Each power terminal of a wall battery sits behind a cable passage, and an unused passage must be closed so that no finger reaches the live metal, at up to 58.4 V. The passage's mouth is 20.7 wide and narrows inward by 0.6° a side. Measured from the plate under it, its roof is 31 high, with corners bevelled by 5, and a sill 7 high begins 6 inside the mouth. Between the bevels the roof is open, a slot 11.6 wide for the hinge of the terminal's cover. The hinge's knuckle lies 36 above the plate, and its tail swings down to 30.9 as the cover opens. The two ribs that carry the hinge stand out 4.6 past the mouth, above the bevels.

The moulded walls beside the mouth end flush with it and are 26 across their outsides. The terminal's body begins 12.5 inside, and behind the mouth there is 89 of free space up to the wall. An installer removes the closure with bare fingers, without tools, and may put it back years later. There are four in a box, so 12,000 a year, used indoors.

A soft cup that holds by its own squeeze needs no clip and no tool. It is injection moulded in TPE, which is soft enough to squeeze in by hand, and at 12,000 a year a simple two-plate mould is justified.

The cup follows the passage's outline above the sill and is about 0.2 larger on each side. It tapers by the same 0.6°, so its sides grip along their whole depth instead of at the rim only. It goes in 9, which stops 3.5 short of the terminal's body. The walls are about 1.5 thick and the inner end is open, so they can flex. Above the cup, 4.7 stays open under the hinge's knuckle, too little for a finger. The tail of an opening cover presses the cup's top in by 0.35 as it passes, and the soft wall gives way.

The outer end is closed, with a rim 24 wide and 15 high. It overlaps the side walls by 1.6 each and stops the plug from being pushed through. A tab 12 high stands out 10 from it, enough for finger and thumb.

The model, in build123d:

```python
"""Blanking plug. A soft cup that keeps fingers out of an unused cable way, and is pulled out by its tab. Its rim lies on z = 0, against the cheeks, the walls beside the way's mouth. z points out of the mouth, and y is the height over the plate."""

from build123d import *

WAY_W, WAY_SILL, WAY_TOP, WAY_GABLE, WAY_R = 20.5, 7, 31, 5, 2  # the cable's way under the hinge passes a sleeved tube lug M8 of 50 mm2
CHEEK_X = 13
BLANK_L, BLANK_WALL, BLANK_TIGHT, BLANK_TAB = 9, 1.5, 0.3, (12, 10)  # the soft plug that shuts it until a cable is fitted
ROOT_R = 1
DRAFT = 0.6
UP = (0, 0, 0)


def at(x, y, z, facing=UP, spin=0):
    """A place whose z axis faces the given way, turned about it by spin."""
    return Location((x, y, z), facing) * Rot(0, 0, spin)


def gable(floor, wider):
    """The outline of the cable's way, seen from the wall."""
    with BuildSketch() as way:
        with Locations((0, floor)):
            Rectangle(WAY_W, WAY_TOP - floor, align=(Align.CENTER, Align.MIN))
        chamfer(way.vertices().group_by(Axis.Y)[-1], WAY_GABLE)
        fillet(way.vertices(), WAY_R)
        offset(amount=wider)
    return way.sketch


def plug_hollow():
    with BuildPart() as hollow:
        with BuildSketch(Plane.XY.offset(-BLANK_L)):
            add(gable(WAY_SILL, BLANK_TIGHT - BLANK_WALL))
        extrude(amount=BLANK_L, taper=DRAFT)
    return hollow.part


with BuildPart() as plug:
    with BuildSketch(Plane(at(0, 0, 0, (0, 180, 0)))):
        add(gable(WAY_SILL, BLANK_TIGHT))
    extrude(amount=BLANK_L, taper=DRAFT)
    add(plug_hollow(), mode=Mode.SUBTRACT)
    with BuildSketch():
        add(gable(WAY_SILL, BLANK_TIGHT))
        with Locations((0, WAY_SILL + WAY_R)):
            RectangleRounded(2 * (CHEEK_X - ROOT_R), WAY_TOP - WAY_GABLE - WAY_SILL - 2 * WAY_R, ROOT_R, align=(Align.CENTER, Align.MIN))
    extrude(amount=BLANK_WALL)
    with BuildSketch(Plane.XY.offset(BLANK_WALL)), Locations((0, (WAY_SILL + WAY_TOP) / 2)):
        SlotOverall(BLANK_TAB[0], BLANK_WALL, rotation=90)
    extrude(amount=BLANK_TAB[1], taper=DRAFT)

result = plug.part
```
